This shaft carries the torque from a worm wheel to one jaw of the robot's claw, 55 N m at peak. Measure z outward from the wrist's middle plane.

The wheel sits from z 3 to 22.5, with a 16 mm bore and a 5 mm keyway. A plain bush of 16 mm bore in the case wall runs from 23 to 35. The jaw's own arm, from 35.5 to 40.5, has a 12.1 mm square hole with its corners cut to 16.1 mm round. The other jaw's arm, from 41 to 46, must turn freely on the same shaft in a 12 mm bore. A cover disc closes the end at 46.5 with an M6 screw.

The shaft goes in from the middle plane, after the wheel. An identical shaft faces it there, and a 6 × 16 mm pin keeps both in line. Mud reaches the outer end. 50 a year.

Everything slides on from the outer end or is entered by it, so the diameters step down outward: a 22 mm collar, 16 mm through wheel and bush, a 12 mm square, then a round 12 mm end for the other jaw's arm. The collar stops the shaft against the wheel.

The square is the weakest section in torsion: 55 N m / (0.208 × 12³) = 153 MPa, or about 160 with the M6 hole inside it. That is easy for quenched and tempered 42CrMo4, which is turned as bought. Its corners stay on the 16 mm round, so it passes the bush.

The keyway is 18 mm long, nearly the wheel's full width. The inner end has a 6.05 mm hole, 9 mm deep, for half of the shared pin; the outer end has an M6 thread, 12 mm deep. Keyway and square are milled after turning, and the shaft is blackened and oiled. That alone slows rust only a little, and the other jaw's arm has just 0.06 mm of play on the round end, so square and round end are coated with waterproof grease at assembly, and again at each service with the cover disc and both arms off, since the arms hide these faces.

The model, in build123d:

```python
"""Jaw shaft. z runs outward from the wrist's middle plane."""

from build123d import *

WHEEL_W = 12
WORM_Y = 16.5
JAW_SQUARE = 12
JAW_COLLAR = 3
WHEEL_KEY_L = 18
WHEEL_KEY_Y = (JAW_COLLAR + WORM_Y + WHEEL_W / 2) / 2
JAW_T = 5
JAW_IN = 35.5
JAW_OUT = 41
PITCH = {3: 0.5, 4: 0.7, 5: 0.8, 6: 1, 8: 1.25, 10: 1.5, 12: 1.75, 16: 2}
UP = (Align.CENTER, Align.CENTER, Align.MIN)
DOWN = (Align.CENTER, Align.CENTER, Align.MAX)
WAYS = {"+z": (0, 0, 0), "-z": (180, 0, 0), "+y": (-90, 0, 0), "-y": (90, 0, 0), "+x": (0, 90, 0), "-x": (0, -90, 0)}


def at(x=0, y=0, z=0, way="+z", spin=0):
    """A place whose z axis points the given way."""
    return Location((x, y, z), WAYS[way]) * Rot(0, 0, spin)


def outline(points, plane=Plane.XY):
    """A sketch through corners (x, y) or rounded corners (x, y, radius)."""
    with BuildSketch(plane, mode=Mode.PRIVATE) as sketch:
        with BuildLine():
            Polyline(*[p[:2] for p in points], close=True)
        make_face()
        for x, y, radius in (p for p in points if len(p) == 3):
            fillet(sketch.vertices().sort_by_distance((x, y, 0))[0], radius)
    return sketch.sketch


def turned(points, place=Location(), mode=Mode.ADD):
    """A body of revolution from its half section (radius, z)."""
    revolve(outline(points, Plane(place * Plane.XZ.location)), Axis.Z.located(place), mode=mode)


def holes(d, points, depth, face=Location()):
    """Plain holes into a face whose z axis points out of the metal."""
    with Locations(*[face * Pos(*p) for p in points]):
        Cylinder(d / 2, depth, align=DOWN, mode=Mode.SUBTRACT)


def drilled(d, points, depth, face):
    """Blind holes that end in the drill's point."""
    for p in points:
        turned([(0, 0), (d / 2, 0), (d / 2, -depth), (0, -depth - 0.3 * d)], face * Pos(*p), Mode.SUBTRACT)


def tapped(size, points, depth, face):
    """Blind threads, drilled three pitches deeper."""
    holes(size, points, depth, face)
    drilled(size - PITCH[size], points, depth + 3 * PITCH[size], face)


def flats(across, z0, z1, count=2, reach=30):
    with Locations((0, 0, z0)), PolarLocations((across + reach) / 2, count, 90):
        Box(reach, 2 * reach, z1 - z0, align=UP, mode=Mode.SUBTRACT)


end = JAW_OUT + JAW_T + 0.5
with BuildPart() as shaft:
    turned([(0, 0.2), (10.5, 0.2), (11, 0.7), (11, JAW_COLLAR), (7.985, JAW_COLLAR), (7.985, JAW_OUT - 0.6), (7.6, JAW_OUT - 0.2), (5.97, JAW_OUT - 0.2), (5.97, end - 0.4), (5.6, end), (0, end)])
    flats(JAW_SQUARE, JAW_IN, JAW_OUT, 4)
    with BuildSketch(Plane.YZ.offset(5)):  # DIN 6885 keyway
        with Locations((0, WHEEL_KEY_Y)):
            SlotOverall(WHEEL_KEY_L, 5, rotation=90)
    extrude(amount=4, mode=Mode.SUBTRACT)
    drilled(6.05, [(0, 0)], 9, at(z=0.2, way="-z"))
    tapped(6, [(0, 0)], 12, at(z=end))

result = shaft.part
```
